Needed: 2,000 worms a year, to take a meter's count from its rotor shaft to the register, dry, for twenty years. The wheel is acetal, with 100 teeth of module 0.4, a 20 degree pressure angle and a tip diameter of 40.5 mm. One rotor turn must move it one tooth, and the register needs a right-hand thread.

Measure from the shaft's shoulder. A thin vane, 0.5 mm thick, lies on the shoulder, and the worm must hold it there. The wheel's axis is 23 mm above the shoulder and 23.7 mm to the side of the shaft. The shaft is 4.03 mm in diameter for the first 8 mm and 3.95 mm above. A magnet starts at 37 mm. The rotor can float 0.3 mm up or down. Driving torque is scarce, so friction at the mesh counts.

One tooth a turn means a single start with a lead of pi x 0.4 = 1.257 mm. I turn it in 303 stainless steel, which needs no coating and runs dry against acetal.

The thread is 7.9 mm in diameter over a 6.1 mm root. With the wheel's axis 23.7 mm away, thread and teeth overlap by about 0.46 mm, half a tooth's depth. The wheel's tips stay 0.44 mm off the root, so small errors of centre distance don't make the mesh bind.

The threaded part is 7 mm long, centred on the wheel's axis, so the rotor's float never brings the mesh near an end. Below it, a plain 6 mm neck reaches 19 mm down to the vane and clamps it on the shoulder. Thread and neck in one piece save a spacer. The 4.0 mm bore is tight only on the shaft's 4.03 mm seat and slides over the rest.

CAD program (FreeCAD, mm):

```python
"""Worm. Single start, right hand; a crest faces -x at z = 0. Its neck clamps the vane on the shaft's shoulder.
z = 0 is level with the wheel's axis, 23 mm above that shoulder. VANE_Z (the shoulder) and WORM_Z (the wheel's axis) are heights in the meter."""

from math import pi, radians, tan
import FreeCAD as App
import Part
from FreeCAD import Vector

SHAFT_D = 4
VANE_Z = 142.5
VANE_T = 0.5
MODULE = 0.4
PRESSURE = 20
WORM_D, WORM_ROOT, WORM_L, WORM_FLAT, LEAD, WORM_Z = 7.9, 6.1, 7, 0.4, pi * MODULE, 165.5  # meshes half a tooth deep
WORM_NECK = WORM_Z - WORM_L / 2 - VANE_Z - VANE_T

flank = (WORM_D - WORM_ROOT + 0.2) / 2 * tan(radians(PRESSURE))
profile = Part.makePolygon([
    Vector(WORM_ROOT / 2, 0, -WORM_FLAT / 2),
    Vector(WORM_D / 2 + 0.1, 0, -WORM_FLAT / 2 - flank),
    Vector(WORM_D / 2 + 0.1, 0, WORM_FLAT / 2 + flank),
    Vector(WORM_ROOT / 2, 0, WORM_FLAT / 2),
    Vector(WORM_ROOT / 2, 0, -WORM_FLAT / 2),
])
helix = Part.Wire(Part.makeHelix(LEAD, LEAD, WORM_ROOT / 2).Edges)
groove = helix.makePipeShell([profile], True, True)

worm = Part.makeCylinder(WORM_D / 2, WORM_L, Vector(0, 0, -WORM_L / 2))
for turn in range(-4, 4):
    worm = worm.cut(groove.translated(Vector(0, 0, turn * LEAD)))

bottom = Vector(0, 0, -WORM_L / 2 - WORM_NECK)
neck = Part.makeCylinder(WORM_ROOT / 2 - 0.05, WORM_NECK, bottom)
bore = Part.makeCylinder(SHAFT_D / 2, WORM_NECK + WORM_L, bottom)

result = worm.fuse(neck).cut(bore)
Part.show(result)
```
